Each column of a gantry router stands on an outrigger bolted to the side of the bed. The bed's side is a 15 mm web, too thin and too uneven to bolt to. This part makes the joint face there. The machine has two, and 40 machines are built a year.

Datum: the column's centre line on the web, 165 mm above the floor; y to the rear, z up.
- The outrigger's flange is 19 mm thick, 750 mm long and 170 mm high. It has eight holes for M16 at y = ±230 and ±335, z = ±45, and two 12 mm dowels at y = ±283, z = 0.
- The flange's face stands 24 mm out from the web.
- A 90 mm cable way passes through the datum.
- If the outrigger's feet are slack, 12 kN hangs 640 mm outboard.
- Foot brackets limit the room to y = -735 and +410.

A flat, threaded face on a welded girder calls for a thick plate that is finished last. It is laser-cut from S235 with stock on its face, welded to the web, then milled to 24 mm and drilled on the finished frame. Machined earlier, it would warp with the weld.

It is 170 mm high like the flange and reaches 380 mm to the rear, 5 mm past it; to the front it runs on to 570 mm.

The hanging load makes 12 x 0.64 = 7.7 kN m. Turning about the lower edge, 130 mm below the upper screws, it pulls each of the four with 7700 / (0.13 x 4) = 14.8 kN. An M16 x 40 screw has 21 mm of thread here, which holds that.

The dowel holes are reamed through pad and flange together once the portal stands square, so the pad needs no exact hole positions of its own.

The model, in CadQuery:

```python
"""Outrigger pad."""

import cadquery as cq


def span(size, middle=0):
    return middle - size / 2, middle + size / 2


DOWEL_D = 12
OUT_H = 170
OUT_PAD = 24
OUT_PAD_Y = (-570, 380)
OUT_BOLT_Y = (-335, -230, 230, 335)
OUT_BOLT_Z = span(90)
DUCT_HOLE = 90
OUT_DOWEL_Y = span(566)  # the portal's dowel holes are reamed through both plates, once it is bolted up square to the table

plate = (
    cq.Workplane("YZ")
    .moveTo(sum(OUT_PAD_Y) / 2, 0)
    .rect(OUT_PAD_Y[1] - OUT_PAD_Y[0], OUT_H)
    .extrude(OUT_PAD)
    .faces(">X")
    .workplane(origin=(0, 0, 0))
    .pushPoints([(y, z) for y in OUT_BOLT_Y for z in OUT_BOLT_Z])
    .hole(16)
    .pushPoints([(y, 0) for y in OUT_DOWEL_Y])
    .hole(DOWEL_D)
    .pushPoints([(0, 0)])
    .hole(DUCT_HOLE)
)

result = plate
```
